A microscope's stage must not sink by its own weight, so a wave washer brakes the coarse focus knob. The fitter sets its load with the ring you are to design, and service may reset it years later.

Positions are along the focus shaft, from the middle of the instrument outward. The ring runs on a brass bush with an M22 x 1 thread from 40 to 47.5. It presses on the wave washer, 22.4 x 30 mm, at 46.5. The washer is 1.6 mm high when free and 0.6 mm as set, where it gives 35 N. Between it and the knob lies a steel washer, 1 mm thick and keyed to a flat on the bush, so wave washer and ring do not turn with the knob. The flat is 10 mm from the axis and cuts through the thread along its whole length.

The knob, 58.8 mm in diameter, starts at 48.1 and hides everything behind it, so a tool can come only from the side. The stand's wall has a recess of 54 mm diameter, 40 deep in the same measure; around it the wall reaches 42.2.

The gap is wiped with 70% ethanol. We need 3,000 a year.

The ring has to be turned from its rim, since the knob covers its face. I make it 56 mm across, 1.4 mm inside the knob's edge, with eight notches 4 mm wide and 2 mm deep for a hook spanner. Between the notches the rim is fluted.

The washer gains 35 N over 1 mm, and the thread's pitch is 1 mm. From one notch to the next, an eighth of a turn, the load changes by about 4.4 N, which is fine enough to set the brake.

The ring is 3.5 mm thick. It then has about 0.8 mm to back off before it meets the stand, enough to take 28 N off the washer. Three and a half turns of thread carry 35 N with ease, though the bush's flat breaks each of them.

It is moulded in polyamide with 30% glass, thread included, on a core that unscrews. Polyamide stands ethanol, and the glass keeps the thread firm under a load that never leaves it, and the notches firm under the spanner. A plain disc of one thickness also moulds flat.

The model, in FreeCAD:

```python
"""Tension ring. z = 0 is its face toward the stand, 43 mm from the middle of the instrument; z runs outward."""

import FreeCAD as App
import Part
from FreeCAD import Vector


def flute(body, count, d0, z0, d1, z1, width, depth=0.5):
    """Cuts grip flutes along a cone, between the axes."""
    a, b = (Vector(d / 2 + width / 2 - depth, 0, z) for d, z in ((d0, z0), (d1, z1)))
    rod = Part.makeCylinder(width / 2, (b - a).Length, a, b - a)
    return body.cut([rod.rotated(Vector(0, 0, 0), Vector(0, 0, 1), (k + 0.5) * 360 / count) for k in range(count)])


TENSION_RING = [(56, 0), (55.7, 3.5)]  # outside, (diameter, z)
BORE = 22

(d0, z0), (d1, z1) = TENSION_RING
ring = Part.makeCone(d0 / 2, d1 / 2, z1 - z0, Vector(0, 0, z0))
ring = ring.cut(Part.makeCylinder(BORE / 2, z1 - z0 + 2, Vector(0, 0, z0 - 1)))
ring = ring.rotated(Vector(0, 0, 0), Vector(0, 0, 1), 0.5 * 360 / 40)  # puts the cone's seam in a flute
ring = flute(ring, 40, d0, -1, d1, 4.5, 2.8)
ring = flute(ring, 8, d0, -1, d1, 4.5, 4, 2)  # notches for the hook spanner that sets it

result = ring
Part.show(result)
```
